A mesh wall panel has a door in its left bay, and the door bolts to this upright between the bays. Heights are from its lower end.
- It stands between two rails 2,008 mm apart and 20 mm deep, flush front and rear. A 15 mm square plug, 30 mm long, enters each end. Its M3 thread faces the rear, 15 mm from the end and 5 mm left of centre.
- The members that butt on its sides leave it 20 mm of width. Their plugs need M4 rivet nuts (5.9 mm body): left at 1,418 mm, right at 1,004 mm, both 10.5 mm behind the front.
- Front: the bolt's keep, with 2.9 mm tapping screws at 993 and 1,015 mm, 9 mm from the left side.
- Left side, mid depth: door stops, with 3.2 mm rivets at 43, 67, 1,343 and 1,367 mm.
- Rear: a mesh strip with eighteen 3.2 mm rivets, 54 to 1,954 mm, on a 19 mm grid, 5 mm from the right side.
- Load: 200 N forward at the keep.
- Outdoors; 500 a year.

Bending decides this part, since its outside is held to 20 x 20 mm. Taken as pinned at the rails, it sees 200 × 2,008 / 4 = 100 N m at mid height.

A 1.5 mm wall in 6063-T6 would reach about 170 MPa at the keep's screw holes, which is its yield. I take a 2 mm wall in 6061-T6: about 135 MPa against 240 MPa. It still bows up to 62 mm, less if the plugs hold the ends from turning.

The 16 mm bore slides over the 15 mm plugs, and a screw through a 3.4 mm hole near each end draws the rear wall tight to them. The 2.3 mm pilots let the keep's screws form their thread in the 2 mm wall; each takes 100 N, or up to 200 N if the bolt bears on the keep's near end. Rivet holes are 3.3 mm and the rivet nuts' holes 6 mm, all through one wall. The tube is sawn from stock, drilled in a jig and anodised.

CAD program (CadQuery, mm):

```python
"""Mullion."""

from math import ceil
import cadquery as cq

HEIGHT = 2048
TUBE = 20  # stock square tube, and the depth of every member
EDGE_R = 0.5
STOUT_WALL = 2  # the mullion carries the push on the bolted door; the header is the same tube
HALF = TUBE / 2
MULLION_X, HEADER_Z, MID_Z = 572, 1438, HEIGHT / 2
KEEP_L = 18
KEEP_SCREW_Y = 11
KEEP_PILOT = 2.3
KEEP_X = MULLION_X - HALF + KEEP_L / 2
STOP_ZS, STOP_PITCH = (75, 1375), 24
STOP_HOLES = (-STOP_PITCH / 2, STOP_PITCH / 2)
PLUG_L = 30
PLUG_PLAY = 1
LOCK_AT, LOCK_OFF, LOCK_CLEAR = PLUG_L / 2, -5, 3.4
RIVET_NUT_HOLE = 6
PITCH = 19
MESH_Z = [7.5 + PITCH * i for i in range(108)]
STRIP_ROW = 5
RIVET_CELLS = 6
STRIP_CLEAR = 3
MESH_RIVET_HOLE = 3.3
LENGTH = HEIGHT - 2 * TUBE


def strip_holes(wires, clear):
    """From the strip's middle: whole cells apart, spread as evenly as that allows."""
    cells = len(wires) - 2 - 2 * clear
    gaps = ceil(cells / RIVET_CELLS)
    return [(round(i * cells / gaps) - cells / 2) * PITCH for i in range(gaps + 1)]


# Hole centres from the mullion's own origin, at the middle of its foot
strip_middle = (MESH_Z[0] + MESH_Z[-1]) / 2 - TUBE
mesh_points = [(HALF - STRIP_ROW, strip_middle + up) for up in strip_holes(MESH_Z, STRIP_CLEAR)]
lock_points = [(LOCK_OFF, at) for at in (LOCK_AT, LENGTH - LOCK_AT)]
keep_points = [(KEEP_X - MULLION_X, MID_Z - TUBE + up) for up in (-KEEP_SCREW_Y, KEEP_SCREW_Y)]
stop_points = [(0, z + up - TUBE) for z in STOP_ZS for up in STOP_HOLES]

# Square tube
tube = (
    cq.Workplane("XY")
    .box(TUBE, TUBE, LENGTH, centered=(True, True, False))
    .edges("|Z")
    .fillet(EDGE_R)
    .copyWorkplane(cq.Workplane("XY"))
    .rect(TUBE - 2 * STOUT_WALL, TUBE - 2 * STOUT_WALL)
    .cutBlind(LENGTH)
)

# Rear wall: mesh rivets and plug lock screws
tube = (
    tube.copyWorkplane(cq.Workplane("XZ"))
    .pushPoints(mesh_points)
    .circle(MESH_RIVET_HOLE / 2)
    .cutBlind(-TUBE)
    .copyWorkplane(cq.Workplane("XZ"))
    .pushPoints(lock_points)
    .circle(LOCK_CLEAR / 2)
    .cutBlind(-TUBE)
)

# Front wall: pilots for the keep
tube = (
    tube.copyWorkplane(cq.Workplane("XZ"))
    .pushPoints(keep_points)
    .circle(KEEP_PILOT / 2)
    .cutBlind(TUBE)
)

# Door side: stops and the header's plug
tube = (
    tube.copyWorkplane(cq.Workplane("YZ"))
    .pushPoints(stop_points)
    .circle(MESH_RIVET_HOLE / 2)
    .cutBlind(-TUBE)
    .copyWorkplane(cq.Workplane("YZ"))
    .pushPoints([(PLUG_PLAY / 2, HEADER_Z - TUBE)])
    .circle(RIVET_NUT_HOLE / 2)
    .cutBlind(-TUBE)
)

# Bay side: the mid rail's plug
result = (
    tube.copyWorkplane(cq.Workplane("YZ"))
    .pushPoints([(PLUG_PLAY / 2, MID_Z - TUBE)])
    .circle(RIVET_NUT_HOLE / 2)
    .cutBlind(TUBE)
)
```
